Please close the back of a hand-held cordless remote, 800 a year. Datum: front face z 0, underside y 0, centreline x 0.

The opening lies at z −40. It is 82.4 mm wide and runs from y 0 to y 178.8. From y 135.9 up, where the top piece borders it, the rim is 83.6 mm wide, 0.6 mm more on each side. Two mouldings border it, a front shell below and a top piece above. Each has a gate remnant 5 mm wide and under 0.6 mm proud, at x 0 on the lower and upper edge.

Both mouldings offer posts that end at z −12, with 2.3 mm pilot holes: the shell at (±31, 12), the top at (±28, 150). The back has to hold all three pieces together.

A lithium cell, 50 × 60 × 8 mm, lies on the back's inner face, centred at y 108. The circuit board reaches x ±25.5 beside the lower posts.

The remote weighs 3 N and stands in a dock only 0.5 mm below its underside. It is wiped with ethanol.

Three mouldings are drawn together from behind, across 28 mm of depth. The back is a 2 mm plate of PC-ABS with four hollow posts, moulded in one. Class V0 is chosen because the lithium cell lies against it.

Each post reaches z −12 and meets its partner there. The bore, 7.6 mm narrowing to 6.6, lets a screw head sink to a 2 mm seat at the far end. A 9.5 mm tapping screw then has 7.5 mm in the mating post, and no long screw is needed.

The posts taper outside from 11 to 10 mm, so their wall stays at 1.7 mm and they leave the mould freely. At the board's level this leaves about 0.5 mm beside its edge.

Two pockets, 7 mm wide and 0.6 mm deep, take the gate remnants, which would otherwise hold the plate off its seat. The lower edge stops at y 0.2, inside the remote's underside, and keeps 0.7 mm from the dock. The plate is 82.4 mm wide all the way up, so the top piece's rim stands out 0.6 mm beyond it on each side. The plate still covers 1.4 mm of that piece's 2 mm side walls, and the back is closed.

The model, in OpenSCAD:

```openscad
// Remote back.

$fn = 96;

LEAN = 24;
REMOTE_X = 41.2;
REMOTE_DEPTH = 40;
REMOTE_H = 161;
SHELL_POSTS = [[-31, 12], [31, 12]];
TOP_POSTS = [[-28, 150], [28, 150]];
POST_Z = -12;
GATE_POCKET = [7, 2, 0.6];  // wide, long, deep: room in the back for the gates' vestiges on shell and top

foot = 0.2;
top = REMOTE_H + REMOTE_DEPTH * tan(LEAN);
wide = GATE_POCKET[0];
long = GATE_POCKET[1];
deep = GATE_POCKET[2];
eps = 0.01;

module oblong(x0, x1, y0, y1, radius) {
    offset(r = radius) offset(delta = -radius)
        translate([x0, y0]) square([x1 - x0, y1 - y0]);
}

module slab(z0, z1) {
    translate([0, 0, z0]) linear_extrude(z1 - z0) children();
}

module block(w, d, z0, z1, radius) {
    slab(z0, z1) oblong(-w / 2, w / 2, -d / 2, d / 2, radius);
}

module put(places) {
    for (p = places) translate(p) children();
}

// A tapered post, rooted in the plate.
module post() {
    rotate_extrude() polygon([
        [0, -REMOTE_DEPTH - 1],
        [11 / 2, -REMOTE_DEPTH - 1],
        [11 / 2, -REMOTE_DEPTH],
        [10 / 2, POST_Z],
        [0, POST_Z]
    ]);
}

// The screw's way through a post: a tapered well for the head, then a narrow hole.
module bore() {
    rotate_extrude() polygon([
        [0, -REMOTE_DEPTH - 2 - eps],
        [3.8, -REMOTE_DEPTH - 2 - eps],
        [3.8, -REMOTE_DEPTH - 2],
        [3.3, POST_Z - 2],
        [1.6, POST_Z - 2],
        [1.6, POST_Z + eps],
        [0, POST_Z + eps]
    ]);
}

difference() {
    union() {
        slab(-REMOTE_DEPTH - 2, -REMOTE_DEPTH) oblong(-REMOTE_X, REMOTE_X, foot, top, 4);
        put(concat(SHELL_POSTS, TOP_POSTS)) post();
    }
    put([[0, foot], [0, top]])
        block(wide, 2 * long, -REMOTE_DEPTH - deep, -REMOTE_DEPTH + eps, 0.5);
    put(concat(SHELL_POSTS, TOP_POSTS)) bore();
}
```
